On a small vertical lift, this part passes the force of a ball nut to the carriage plate. The nut's body is 28 in diameter and 47 long above its flange; the flange lies underneath and takes four M5 screws on a 38 circle, at 45 degrees. From the screw's axis, the carriage plate's face is 27 in front, the fixed column 23 behind, and the column's rib 27 to one side. At the bottom of the travel the face of an inductive home sensor stands 25 to the other side; the block is its target, and it senses aluminium within 2. The plate, 6 thick, has countersunk M5 holes 18 to each side of the axis, 26 and 39 above the flange's seat. The drive gives 180 N steadily and 360 N at peak, up or down. The nut must not be forced sideways by errors in alignment. 80 a year.

The space round the screw decides the outline. At 48 wide and reaching 20 behind the axis, the block passes the column with 3 mm at the back and at the side. On the other side it passes the home sensor with 1 mm, near enough to be sensed, so it must not grow wider there.

It is sawn from square aluminium bar and milled. The face for the plate comes first, then the flange's seat square to it, because an error in that angle would bend the screw. The bore is 28.5 for a 28 body, so the nut settles on its own centre before its screws are tightened. A 0.5 chamfer clears the corner under the flange.

At 47 high the block ends level with the nut. All threads are M5, 12 deep. Those for the plate end about 6 from the bore, and they lie above the drillings for the flange's screws, which end at about 14. At 360 N the lever of 27 gives 9.7 N m, which pulls each lower plate screw with about 200 N when the drive lifts, little for an M5.

CAD program (CadQuery, mm):

```python
"""Nut block."""

import math
import cadquery as cq

RAIL_FACE = 22
SCREW_Y = 23
NUT_D = 28
NUT_CIRCLE = 38
NUT_H = 47
NUT_BLOCK_W = 48
NUT_SCREWS = 36
NUT_SCREW_ZS = (26, 39)
NUT_BORE, NUT_THREAD = NUT_D + 0.5, 12  # the nut finds its own centre
RUNNER_H = 28
PLATE_Y = RAIL_FACE + RUNNER_H
PITCH = {3: 0.5, 4: 0.7, 5: 0.8, 6: 1, 8: 1.25, 10: 1.5}
CORE = {3: 2.5, 4: 3.3, 5: 4.2, 6: 5, 8: 6.8, 10: 8.5}


def grid(dx, dy):
    """The corners of a centred rectangle."""
    return [(sx * dx / 2, sy * dy / 2) for sx in (-1, 1) for sy in (-1, 1)]


def square(circle):
    """Four holes on a bolt circle, at 45 degrees."""
    return grid(circle / math.sqrt(2), circle / math.sqrt(2))


def tapped(face, points, d, depth):
    """Blind threads, drilled three pitches deeper."""
    holes = face.pushPoints(points)
    thread = holes.circle(d / 2).extrude(depth, combine=False)
    core = holes.circle(CORE[d] / 2).extrude(depth + 3 * PITCH[d], combine=False)
    return thread.union(core)


NUT_BLOCK_HOLES = [(s * NUT_SCREWS / 2, z) for s in (-1, 1) for z in NUT_SCREW_ZS]

# both planes look into the block
bottom = cq.Plane.named("XY")
back = cq.Plane.named("XZ", origin=(0, PLATE_Y - SCREW_Y, 0))

block = (
    cq.Workplane("XY", origin=(0, PLATE_Y - SCREW_Y - (NUT_BLOCK_W - 1), 0))
    .box(NUT_BLOCK_W, NUT_BLOCK_W - 1, NUT_H, centered=(True, False, False))
    .cut(cq.Workplane("XY").circle(NUT_BORE / 2).extrude(NUT_H))
)
block = block.faces("<Z").edges("%CIRCLE").chamfer(0.5)
block = block.cut(tapped(cq.Workplane(bottom), square(NUT_CIRCLE), 5, NUT_THREAD))
block = block.cut(tapped(cq.Workplane(back), NUT_BLOCK_HOLES, 5, NUT_THREAD))

result = block
```
